- A trailing arm that carries one hub motor of a serving robot and lets it swing 5.7 degrees up and down. Two per robot, 6,000 a year.
- Datum: pivot axis, middle of the arm; x forward, z up.
- Pivot: 12 mm pin in two flanged bushes, 14 mm outside with 1.5 mm flanges, between fork faces 51.6 apart. Screw heads below reach z = -29.
- Axle: 19.8 mm, across the arm at x = -85, z = 0. A saddle block, 58 long, 34 wide and reaching 21 above the axle's middle, and a plate below hold it with two M8 bolts, 18 mm either side.
- Spring, 36 mm outside, presses down at x = -147 on z = 24, round a fixed upright post of 15.9 mm. A damper presses at x = -85, same height.
- Load: up to 260 N upward at the tyre, 67 mm to one side of the arm's middle.
- Floor splashes.

The tyre stands 67 mm off the arm's middle, so the arm is twisted more than bent: 260 x 67 = 17.4 N m. The two bushes take that as a pair of forces, which is a reason to set them as far apart as the fork allows. The channel is 48 mm wide; with both flanges 0.3 mm a side is left.

It is cut and bent from 3.04 mm S355, open below so that saddle and axle can be clamped from underneath, and zinc-plated against the splashes. Between axle and pivot the flanks keep their full 42 mm. There the twist makes about 46 MPa of shear, even without help from the saddle.

Bush seats are reamed in line after bending. Slots 20 mm wide in both flanks hold the axle square, and clinch nuts in the top take the M8 bolts. The post passes through a 24 x 18 slot: at full swing the arm shifts 3.1 mm along it, and 4.1 is free.

The model, in CadQuery:

```python
"""Rocker."""

import cadquery as cq

SIDES = (-1, 1)  # rear, front
MEDIUM = 3.04
CLINCH = {3: (4.2, 6.3, 1.5, 0.9), 4: (5.4, 7.9, 2, 0.9), 8: (10.5, 12.7, 5.5, 1.4)}  # self-clinching nuts: hole, body, height, shank
PIVOT_X = 85
ROCKER_W = 48
ROCKER_TOP = 24
BUSH_D = 14
SPRING_X = -62
AXLE_D = 20
CLAMP_BOLT_X = 18


def bent_channel(width, top, bottom, t, r):
    """A bent sheet, open below; r is the inside radius."""
    outer, inner = width / 2, width / 2 - t
    return (
        cq.Workplane("YZ", origin=(-200, 0, 0))
        .polyline([
            (outer, bottom), (outer, top), (-outer, top), (-outer, bottom),
            (-inner, bottom), (-inner, top - t), (inner, top - t), (inner, bottom),
        ])
        .close()
        .extrude(400)
        .edges("|X and >>Z[-2]").fillet(r)
        .edges("|X and >Z").fillet(r + t)
    )


tail = SPRING_X - PIVOT_X - 22
outline = (
    cq.Workplane("XZ", origin=(0, 30, 0))
    .polyline([(15, -18), (15, 30), (tail, 30), (tail, -4), (-PIVOT_X - 50, -4), (-PIVOT_X - 28, -18)])
    .close()
    .extrude(60)
    .edges("|Y and <Z").fillet(10)
    .edges(cq.selectors.NearestToPointSelector((-PIVOT_X - 50, 0, -4))).fillet(10)
    .edges(cq.selectors.NearestToPointSelector((tail, 0, -4))).fillet(5)
)
rocker = bent_channel(ROCKER_W, ROCKER_TOP, -18, MEDIUM, 3).intersect(outline)

rocker = rocker.cut(cq.Workplane("XZ").circle(BUSH_D / 2).extrude(ROCKER_W, both=True))
# these hold the axle square
rocker = rocker.cut(
    cq.Workplane("XZ").center(-PIVOT_X, 0).slot2D(AXLE_D + 1.5, AXLE_D, 90).extrude(ROCKER_W, both=True)
)
rocker = rocker.cut(
    cq.Workplane("XY").center(SPRING_X - PIVOT_X, 0).slot2D(24, 18).extrude(ROCKER_TOP + 1)
)
rocker = rocker.cut(
    cq.Workplane("XY")
    .pushPoints([(a * CLAMP_BOLT_X - PIVOT_X, 0) for a in SIDES])
    .circle(CLINCH[8][0] / 2)
    .extrude(ROCKER_TOP + 1)
)

result = rocker
```
